Design the block that holds a landing-gear tube under the belly plate of a 90 kg drone.

Datum: the point on the plate's flat underside over the middle of the block.
- The tube is 25 mm outside with a 3 mm wall. It runs level, its axis 16 mm below the plate, and then bends down to the foot.
- Plate and tube both have upright 6.6 mm holes on the tube's line, 18 mm either side of the datum, with M6 nuts fixed above the plate.
- A hard landing pushes up with 750 N at the foot, 130 mm along the tube from the datum and 99 mm to one side.
- The tube must neither slide nor turn.
- Mud, rain and grit are normal.
- 400 a year, and a bent leg must be replaceable with hand tools.

Two M6 bolts pass up through block, tube and plate, so the tube can't slide out or spin, and one key undoes both. The bolts alone wouldn't hold it still, though: the closed bore doesn't grip the tube, and the 6.6 mm holes would let it slide 0.3 mm and turn about 1.4° either way (0.6 mm over 25 mm). So a 6 mm hole runs straight across the block at the height of the tube's axis, midway between the bolts. Once block and tube are bolted up, the tube is drilled through this hole, and a stainless slotted spring pin 6 x 32 is driven in until it stands 0.5 mm proud on both sides. The landing's twist of 74 N m over 22 mm puts 3.4 kN on each end of the pin, which it holds more than twice over. The block's side walls are the weaker part: behind its bevelled ends the pin bears on about 2 mm of each, or 12 mm², with 280 MPa, and 6061-T6 takes about 380 MPa before the hole stretches. A punch drives it out, and a new leg is drilled through the block's own holes. The landing load levers on the bolts: 750 N × 130 mm over 36 mm is 2.7 kN, and the sideways twist of 74 N m over half the block's 31 mm width adds about 2.4 kN a bolt. An M6 of grade 8.8 holds more than twice that sum.

The block is one constant section, so I extrude it in 6061, saw it to 60 mm and drill it. The bore is 25.3 mm, which lets the tube slide in before it is bolted. At 32 mm high the block puts the tube's axis at the required 16 mm. The walls are about 2.9 mm at the sides and 3.4 mm above and below. The lower corners are cut off by 7 mm, which saves weight and still leaves 4.7 mm of metal there.

The part in CadQuery (millimetres):

```python
"""Leg socket. The origin is on the tube's axis, 16 mm below the datum on the plate; y runs along the tube, z up."""

import cadquery as cq

CLEAR = {3: 3.4, 4: 4.5, 5: 5.5, 6: 6.6, 8: 9}
GEAR_D = 25
SOCKET = (31, 60, 32)
SOCKET_BOLT = 18
SOCKET_PIN = 6  # a spring pin across block and tube takes up the play round the bolts
BOTH = (-1, 1)

socket = (
    cq.Workplane("XY")
    .box(*SOCKET)
    .edges("|Y and <Z")
    .chamfer(7)
    .faces(">Y")
    .workplane(origin=(0, 0, 0))
    .hole(2 * (GEAR_D / 2 + 0.15))
    .faces(">Z")
    .workplane(origin=(0, 0, 0))
    .pushPoints([(0, s * SOCKET_BOLT) for s in BOTH])
    .hole(CLEAR[6])
    .faces(">X")
    .workplane(origin=(0, 0, 0))
    .hole(SOCKET_PIN)  # the tube is drilled through the last, once it is bolted up
)

result = socket
```
